- Job: give thread to one row of the bolts that hold a lift mast on a palletizer's base.
- The base's deck is 6 mm steel sheet; this part is fixed against its underside.
- Four M16 bolts come from above, at 45 and 135 mm each side of the centre line. They reach 19 mm below the deck's underside.
- Worst pull on the row: 3.4 kN, when the arm stops hard at full reach.
- Room under the deck: 48 mm down, 59 mm to either side of the bolt row, 728 mm along it.
- Nobody can reach underneath with a spanner once the base is closed.
- Two per machine, 400 a year.

Six millimetres of deck holds only three turns of an M16 thread, and a nut could not be held from below. A 20 mm thick bar takes the full 19 mm of bolt.

The pad is sawn from 60 x 20 mm S235 flat bar, 330 mm long. That leaves 30 mm beyond the centres of the outer bolts and 22 mm of steel on each side of a hole. It also keeps 29 mm clear of the nearest limit beside the row.

Each bolt sees 3.4 / 4 = 0.85 kN of the pull, which is little for M16. Tightening loads the thread far more: about 80 kN for an 8.8 bolt. Behind the bolt's chamfered tip some 17 mm of full thread bears, with a shear area in the pad of about 0.875 x pi x 16 x 17 = 748 mm2. At 0.6 x 360 = 216 N/mm2 for S235 it strips at about 160 kN, twice the tightening load, so the thread length is ample.

The bar is welded under the deck first, and the four through holes are tapped afterwards in a jig. Welding heat therefore cannot pull the threads out of line with the mast's foot.

The model, in build123d:

```python
"""Mast pad."""

import math
from typing import NamedTuple
from build123d import *

MAST_PAD = (60, 330, 20)
MAST_BOLTS = [(x, y) for x in (-272, -25) for y in (-135, -45, 45, 135)]
PITCH = {3: 0.5, 4: 0.7, 5: 0.8, 6: 1, 8: 1.25, 10: 1.5, 12: 1.75, 16: 2}


class Holes(NamedTuple):
    """Like holes, sunk into a face against its normal."""
    face: Plane
    at: list
    d: float
    depth: float
    kind: str = "drilled"  # or tapped, reamed, flat (a counterbore) or sunk (with a countersink)
    blind: bool = False
    pitch: float = 0
    sink: float = 0
    point: float = 140

    @property
    def core(self):
        return round(self.d - self.pitch, 1) if self.kind == "tapped" else self.d - 0.5 * (self.kind == "reamed" and self.d >= 13)

    @property
    def drilled(self):
        return self.depth + self.blind * {"tapped": 2 * self.pitch, "reamed": 1}.get(self.kind, 0)

    def places(self, lift=0):
        return [self.face.location * Pos(x, y, lift) for x, y in self.at]


def tapped(face, at, m, depth, blind=False, pitch=0):
    return Holes(face, at, m, depth, "tapped", blind, pitch or PITCH[m])


def level(z):
    return Plane.XY.offset(z)


def outline(plane, points, radius=0):
    if sum(a[0] * b[1] - a[1] * b[0] for a, b in zip(points, [*points[1:], points[0]])) < 0:
        points = points[::-1]
    with BuildSketch(plane) as sketch:
        Polygon(*points, align=None)
        if radius:
            fillet(sketch.vertices(), radius)
    return sketch.sketch


def rounded(plane, w, h, radius=0, at=((0, 0),)):
    with BuildSketch(plane) as sketch:
        with Locations(*at):
            RectangleRounded(w, h, radius) if radius else Rectangle(w, h)
    return sketch.sketch


def turn(points, mode=Mode.ADD):
    revolve(outline(Plane.XZ, points), Axis.Z, mode=mode)


def drill(*patterns):
    for h in patterns:
        r, core = h.d / 2, h.core / 2
        above = 12 if h.kind == "flat" else 0
        wall = [(h.sink / 2, 0), (r, r - h.sink / 2)] if h.sink else [(r, above)]
        wall.append((r, -h.depth))
        if h.blind and h.kind != "flat":
            wall += [(core, -h.depth)] * (core < r) + [(core, -h.drilled)] * (h.drilled > h.depth)
        tip = -h.drilled - core * math.tan(math.radians(90 - h.point / 2)) * (h.blind and h.kind != "flat")
        with BuildPart(mode=Mode.PRIVATE) as cutter:
            turn([(0, above), *wall, (0, tip)])
        with Locations(*h.places()):
            add(cutter.part, mode=Mode.SUBTRACT)


def flat_plate(sketch, t, *patterns):
    with BuildPart() as piece:
        extrude(sketch, t)
        drill(*patterns)
    return piece.part


MAST_PAD_HOLES = tapped(level(MAST_PAD[2]), [(0, y) for x, y in MAST_BOLTS[:4]], 16, MAST_PAD[2])

result = flat_plate(rounded(Plane.XY, *MAST_PAD[:2]), MAST_PAD[2], MAST_PAD_HOLES)
```
